Four rods hold the casing of an air-driven acid pump together. At three times rated pressure the air parts the casing with 25 kN, and the rods must not yield. They run in the open, in acid fume, where bare metal is not allowed.

At both ends each rod meets these parts, measured from the middle of the pump:

- end plate: 12.5 mm hole, from 120 to 128 mm
- washer: 13 mm bore, up to 130.5 mm
- disc springs: 10.2 mm bore, up to 138.9 mm when tightened
- M10 nut: up to 147.3 mm
- protective cap: M10 thread from 147.3 to 158.5 mm, screwed on the same rod end.

The plastic in the stack may creep by about 0.5 mm, and the nuts are then tightened again. A rod must not wander lengthwise during assembly, or one cap would lose its thread. We use 800 a year.

At the proof load each rod carries 25 kN / 4 = 6.25 kN. The M10 thread has 58 mm², so it sees 108 MPa, about half the 205 MPa yield of 304 stainless. I turn the rod from bar, thread both ends and coat it with fluororesin against the fume.

The rod is 312 mm long. Its middle 259 mm is 12 mm thick, an easy fit in the plates' 12.5 mm holes. The shoulders end 1 mm short of the disc springs. They are too wide to enter the 10.2 mm spring bores, so the rod can shift only 1 mm either way.

Each thread is 21 mm long and starts 3.9 mm inboard of the fitted nut, which leaves room to follow the creep. The end stands 8.7 mm past the nut to hold the cap. Chamfers of about 1 mm help the nuts start.

The part in CadQuery (millimetres):

```python
"""Tie rod. Its shoulders keep it centred between the two spring stacks."""

import cadquery as cq

M10 = (10, 1.5)
EDGE = 0.5
TIE_D = 12
TIE_SHOULDER = 129.5
TIE_END = 156


def root(thread):
    """The diameter at which a thread's chamfer starts."""
    return thread[0] - 1.4 * thread[1]


result = (
    cq.Workplane("XY")
    .circle(TIE_D / 2)
    .extrude(TIE_SHOULDER)
    .faces(">Z")
    .edges()
    .chamfer(EDGE)
    .faces(">Z")
    .workplane()
    .circle(M10[0] / 2)
    .extrude(TIE_END - TIE_SHOULDER)
    .faces(">Z")
    .edges()
    .chamfer((M10[0] - root(M10)) / 2)
    .mirror("XY", union=True)
)
```
